This plate rises 60 mm with a turntable and a 600 kg rack on it. Datum is the turning axis, x forward.

On top: a slewing ring, bore 340 mm, outer radius 218, eight M8 screws on a 359 mm circle from 22.5 degrees, 6 mm dowels at x ±179.5. A camera at the centre (M4, y ±18) has its cable beside it at x 45.

Below: four clevis feet, 40 x 80 mm, at x ±134, y ±162, with M8 screws at ±12 and ±30 and dowels at ±12 in x. Two guide posts with 20 mm spigots at x -193, y ±140. The turning gearmotor at radius 242.5, 15 degrees to the left: 40 mm pilot, four M5 on 52 mm.

A 12 mm switch looks up at x -130. On top, a hood of 33.2 mm radius keeps fingers from the gearmotor's pinion. Its two M3 screws lie 37 mm from the pinion's axis, 118 degrees to each side of the line that runs outward from the turning axis. The worst corner carries 3.9 kN. The skin around leaves 470 mm across. 400 a year, indoors.

The ring's screws lie at radius 179.5 mm and the clevises at 210 mm, so the load only crosses about 31 mm of plate. That makes 3.9 kN x 31 mm = 121 N m at a corner. Even if only the 36 mm left between the countersinks and the dowel hole of a foot counts, 12.7 mm of 6061-T6 sees 125 MPa.

I laser-cut the outline and mill what must be true: the gearmotor's pilot, the post seats and the dowel holes. One of the ring's two is a slot, which takes up the pitch error over 359 mm. The clevis screws are countersunk because the ring lies over half of them. The posts and the gearmotor's pilot go in from below, so their bores have the 0.4 mm lead-in on the underside; on top it would guide neither.

The middle carries only the camera and the switch. A 300 mm opening with a 60 mm spoke across it saves 1.8 kg. The spoke holds both and has the cable's 14 mm hole. The plate is 412 mm wide and bulges forward over the gearmotor.

The model, in FreeCAD:

```python
"""Lift plate. Carries the slewing ring and its drive; the spoke across its opening holds the rack camera."""

import math
import FreeCAD as App
import Part
from FreeCAD import Vector

SIDES = (1, -1)  # left, right
FRONT, REAR = 1, -1
DOWEL_D = 6
DOWEL_SLIP = 6.02
DOWEL_SLOT = 8
PLATE = 19.05
CLEVIS_HOLES = (24, 60)
CLEVIS_H = 30
STROKE = 60
LIFT_Z = 222
LIFT_T = 12.7
SHAFT_X = {FRONT: 186, REAR: -82}
SHAFT_Z = 155
CRANK_R = 60
CRANK_ANGLE = 180 + math.degrees(math.asin(STROKE / 2 / CRANK_R))
SWITCH_HOLE = 12.5
LINK_Y = 162
BEAM_X = -193
POST_Y = 140
POST_SPIGOT_D = 20
MODULE = 2.5
RING_TEETH = 172
PINION_TEETH = 22
PINION_ANGLE = 15
INNER_PCD = 359
RING_BOLTS = 8
ZERO_R = 130
CABLE_HOLE = (14, Vector(45, 0, 0))
HOOD_R = 33.2
HOOD_LUG_R = 37
HOOD_LUG_ANGLE = 118
TURN_PILOT = 40
TURN_PCD = 52
CAMERA_FIX = 18
THREADS = {3: (0.5, 3.4, 5.5, 2.5), 4: (0.7, 4.5, 7, 3), 5: (0.8, 5.5, 8.5, 4), 6: (1, 6.6, 10, 5), 8: (1.25, 9, 13, 6), 10: (1.5, 11, 16, 8)}
COUNTERSINK = 2.24  # ISO 10642, times d
UP = Vector(0, 0, 1)


def polar(r, degrees, centre=Vector(0, 0, 0)):
    return centre + Vector(r * math.cos(math.radians(degrees)), r * math.sin(math.radians(degrees)), 0)


def circle_of(d, count, start=0, centre=Vector(0, 0, 0)):
    return [polar(d / 2, start + 360 * k / count, centre) for k in range(count)]


def corners(size, centre=Vector(0, 0, 0)):
    return [centre + Vector(a * size[0] / 2, b * size[1] / 2, 0) for a in SIDES for b in SIDES]


def heading(a, b):
    return math.degrees(math.atan2(b.y - a.y, b.x - a.x))


def clevis_screws(places):
    return [p for place in places for p in corners(CLEVIS_HOLES, place)]


def clevis_dowels(places):
    return [p for place in places for p in circle_of(CLEVIS_HOLES[0], 2, 0, place)]


SHAFT = {end: Vector(SHAFT_X[end], SHAFT_Z, 0) for end in (FRONT, REAR)}
CRANK_PIN = {end: polar(CRANK_R, CRANK_ANGLE, SHAFT[end]) for end in SHAFT}
LIFT_PIN = {end: (CRANK_PIN[end].x, LIFT_Z - CLEVIS_H) for end in SHAFT}
PINION = polar(MODULE * (RING_TEETH + PINION_TEETH) / 2, PINION_ANGLE)
HOOD_FIX = [polar(HOOD_LUG_R, PINION_ANGLE + side * HOOD_LUG_ANGLE, PINION) for side in SIDES]
LIFT_CLEVISES = [Vector(LIFT_PIN[end][0], side * LINK_Y, 0) for end in (FRONT, REAR) for side in SIDES]
RING_DOWELS = circle_of(INNER_PCD, 2)


def line(a, b):
    return Part.LineSegment(a, b).toShape()


def arc(a, b, c):
    return Part.Arc(a, b, c).toShape()


def through(d, points):
    return [Part.makeCylinder(d / 2, 1000, p - UP * 500) for p in points]


def countersunk(d, points, top):
    r = COUNTERSINK * d / 2 + 0.1
    return through(THREADS[d][1], points) + [Part.makeCone(0, r, r, p + UP * (top - r)) for p in points]


def seat(d, points):
    """Bores that something is pressed or slid into, with a lead-in at the lower mouth."""
    return through(d, points) + [Part.makeCone(d / 2 + 0.4, d / 2, 0.4, p) for p in points]


def rounded(points):
    """A polygon of (x, y, corner radius)."""
    places = [Vector(x, y, 0) for x, y, r in points]
    arcs = []
    for k, p in enumerate(places):
        r = points[k][2]
        back = (places[k - 1] - p).normalize()
        ahead = (places[(k + 1) % len(places)] - p).normalize()
        half_angle = back.getAngle(ahead) / 2
        reach = r / math.tan(half_angle)
        middle = p + (back + ahead).normalize() * (r / math.sin(half_angle) - r)
        arcs.append((p + back * reach, middle, p + ahead * reach))
    edges = []
    for k, points_on_arc in enumerate(arcs):
        edges.append(arc(*points_on_arc))
        edges.append(line(points_on_arc[2], arcs[(k + 1) % len(arcs)][0]))
    return Part.Face(Part.Wire(edges))


def arm(a, ra, b, rb):
    """Two discs and the web between their common tangents."""
    lean = math.degrees(math.acos((ra - rb) / a.distanceToPoint(b)))
    way = heading(a, b)
    return Part.Face(Part.Wire([
        arc(polar(ra, way + lean, a), polar(-ra, way, a), polar(ra, way - lean, a)),
        line(polar(ra, way - lean, a), polar(rb, way - lean, b)),
        arc(polar(rb, way - lean, b), polar(rb, way, b), polar(rb, way + lean, b)),
        line(polar(rb, way + lean, b), polar(ra, way + lean, a)),
    ]))


def dowel_slot(point):
    """Along X: the dowel in it only keeps the piece from turning about its other seat."""
    offset = Vector((DOWEL_SLOT - DOWEL_SLIP) / 2, 0, 0)
    slot = arm(point - offset, DOWEL_SLIP / 2, point + offset, DOWEL_SLIP / 2)
    return slot.translated(UP * -PLATE).extrude(UP * 2 * PLATE)


def half_opening(r, spoke, corner):
    """The part of a round opening on the +Y side of the spoke, with rounded corners."""
    y = spoke / 2 + corner
    x = math.sqrt((r - corner) ** 2 - y ** 2)
    right, left = Vector(x, y, 0), Vector(-x, y, 0)
    lean = math.degrees(math.atan2(y, x))
    return Part.Face(Part.Wire([
        arc(polar(corner, -90, right), polar(corner, (lean - 90) / 2, right), polar(r, lean)),
        arc(polar(r, lean), polar(r, 90), polar(r, 180 - lean)),
        arc(polar(r, 180 - lean), polar(corner, 180 - (lean - 90) / 2, left), polar(corner, -90, left)),
        line(polar(corner, -90, left), polar(corner, -90, right)),
    ]))


half = [(221, 100, 60), (160, 206, 8), (-162, 206, 20), (-216, 152, 12)]
plate = rounded(half + [(x, -y, r) for x, y, r in half[::-1]]).extrude(UP * LIFT_T)
lug = arm(Vector(195, HOOD_FIX[1].y, 0), 20, HOOD_FIX[1], 5).extrude(UP * LIFT_T)
hood = Part.makeCylinder(HOOD_R, LIFT_T, PINION)
hood.rotate(PINION, UP, 180)  # seam inside the plate
piece = plate.multiFuse([lug, hood]).removeSplitter()

opening = half_opening(150, 60, 10).extrude(UP * LIFT_T)
cuts = [opening, opening.rotated(Vector(0, 0, 0), UP, 180)]
cuts += countersunk(8, clevis_screws(LIFT_CLEVISES), LIFT_T)
cuts += countersunk(5, circle_of(TURN_PCD, 4, 45, PINION), LIFT_T)
cuts += seat(POST_SPIGOT_D, [Vector(BEAM_X, side * POST_Y, 0) for side in SIDES])  # posts and gearmotor go in from below
cuts += seat(TURN_PILOT + 0.02, [PINION])
cuts += through(8, circle_of(INNER_PCD, RING_BOLTS, 22.5))
cuts += through(DOWEL_D, clevis_dowels(LIFT_CLEVISES))
cuts += through(DOWEL_SLIP, RING_DOWELS[:1])
cuts.append(dowel_slot(RING_DOWELS[1]))
cuts += through(3, HOOD_FIX)
cuts += through(SWITCH_HOLE, [Vector(-ZERO_R, 0, 0)])
cuts += through(THREADS[4][1], [Vector(0, side * CAMERA_FIX, 0) for side in SIDES])
cuts += through(CABLE_HOLE[0], [CABLE_HOLE[1]])
for tool in cuts:
    piece = piece.cut(tool)

result = piece
Part.show(result)
```
